- Gives a robot's cable loom a firm point to be tied to beside a moving joint, so that the twist does not travel on to the plugs.
- Mounting: a flat face with two M3 threads, 8 mm apart.
- The loom passes in line with the two threads, at two places at right angles to that face. At two of the places with an opening it leans from that by about 40° and 60°, flat along the surface it lies against. That surface must be 12 mm from the nearer thread.
- At one place the tie sits 40 mm above the mounting face. At the other three it sits 15 to 20 mm behind it, in an opening whose edge is 5 mm from the nearer thread.
- A bought rubber cap for 10 × 3 mm flat bar, 38 mm long, pads the loom.
- Load: a tug of 50 N at the highest tie while cables are laid; much less in service.
- Dry interior, some grease.
- Four in each robot, 4,800 a year.

The rubber cap fits 10 × 3 mm bar, so the bracket is an angle of that section, cut from S235 sheet and bent once.

The 3 mm is needed for strength too. 50 N acting 37 mm above the foot gives 1.85 N m. On a 10 × 3 section that is 123 MPa, against a yield of 235. At 2 mm it would be 285 MPa, and the tongue would bend.

The tongue reaches 45 mm beyond the foot. Turned one way up it stands above the mounting face, turned the other it reaches back through the opening, so one part serves all four places. The highest tie lies 8 mm from the tip, under the 38 mm cap.

The foot is 25 mm long, with 3.4 mm holes 12 and 20 mm from the tongue's outer face. The nearer hole starts more than 4 mm beyond the bend, so its screw head sits on flat metal. The holes are drilled in a jig, and zinc plating protects the cut edges.

CAD program (build123d, mm):

```python
"""Cable bracket. An angle whose tongue the harness is tied to."""

import math
from build123d import *

CENTRE = (0, 0)
CLEAR = {2: 2.4, 2.5: 2.9, 3: 3.4, 4: 4.5, 5: 5.5, 6: 6.6, 8: 9}


def point(way, level, at=CENTRE):
    return Vector(*{"X": (level, at[0], at[1]), "Y": (at[0], level, at[1]), "Z": (at[0], at[1], level)}[way[1]])


def corners(outline, grow=0):
    """An outline of points (u, v, corner radius), grown all round: for each corner its point, or the start, middle and end of its arc."""
    spots = [Vector(p[0], p[1]) for p in outline]
    sense = math.copysign(1, sum(a.cross(b).Z for a, b in zip(spots, spots[1:] + spots[:1])))
    out = []
    for k, p in enumerate(spots):
        a, b = (spots[k - 1] - p).normalized(), (spots[(k + 1) % len(spots)] - p).normalized()
        half, inward, convex = math.acos(a.dot(b)) / 2, (a + b).normalized(), math.copysign(1, sense * b.cross(a).Z)
        p = p - inward * (convex * grow / math.sin(half))
        radius = max(outline[k][2] + convex * grow, 0.3) if any(outline[k][2:]) else 0
        leg = radius / math.tan(half)
        out.append([p + a * leg, p + inward * (radius / math.sin(half) - radius), p + b * leg] if radius else [p])
    return [[(v.X, v.Y) for v in corner] for corner in out]


def contour(way, level, outline, grow=0):
    bends = [[point(way, level, p) for p in corner] for corner in corners(outline, grow)]
    edges = []
    for corner, following in zip(bends, bends[1:] + bends[:1]):
        edges += [Edge.make_three_point_arc(*corner)] if len(corner) > 1 else []
        edges += [Edge.make_line(corner[-1], following[0])] if (corner[-1] - following[0]).length > 1e-6 else []
    return Wire(edges)


BRACKET_HOLES = [(12, 0), (20, 0)]  # from the tongue
BRACKET_THICK, BRACKET_WIDE, BRACKET_FOOT, BRACKET_TONGUE = 3, 10, 25, 45

t = BRACKET_THICK
side = [(0, t, 2 * t), (0, -BRACKET_TONGUE), (t, -BRACKET_TONGUE), (t, 0, t), (BRACKET_FOOT, 0), (BRACKET_FOOT, t)]
with BuildPart() as bracket:
    extrude(Face(contour("+Y", 0, side)), BRACKET_WIDE / 2, both=True)
    with Locations(*BRACKET_HOLES):
        Hole(CLEAR[3] / 2)

result = bracket.part
```
